Something elastic must hold a contactor's magnet coil still on its core. The coil weighs over 1 kg and is jolted 1,000 times an hour, 2.5 million times in all; if loose, it would chafe its insulation.

The coil stands on an iron foot and is 105.6 mm long, but being taped by hand it varies by a few tenths. A steel pole disc, 60 mm across, is bolted down on the core's end, 108 mm above the foot. The elastic part goes between coil and disc, round the 35 mm core. The coil's upper end is flat out to 52 mm diameter and rounded beyond that.

The coil can reach 120 °C. The part is replaced only with the coil, so it must keep its spring for years. Order quantity is 2,000 a year.

Between the coil and the disc there is 108 - 105.6 = 2.4 mm. A ring cut from 3 mm silicone sheet is squeezed by 0.6 mm, or 20%. That presses the coil on its foot and still leaves some squeeze if the coil is a few tenths short.

The disc seats on the core, metal to metal, so the bolt cannot crush the ring further.

Silicone stays elastic at 120 °C, where common rubbers harden in time and would let the coil work loose.

The outside is 52 mm, the full flat of the coil's end. A larger ring would hang over the rounded corner and press on nothing. The bore is 35.6 mm, so it drops over the core with 0.3 mm all round and is centred by it.

A flat ring needs only a steel-rule die, which suits 2,000 a year better than a rubber mould.

The part in CadQuery (millimetres):

```python
"""Coil pad."""

import cadquery as cq

COIL_BORE = 35.6
COIL_PAD_D = 52
COIL_PAD_T = 3

bore = COIL_BORE
outside = COIL_PAD_D
height = COIL_PAD_T

result = cq.Workplane("XY").circle(outside / 2).circle(bore / 2).extrude(height)
```
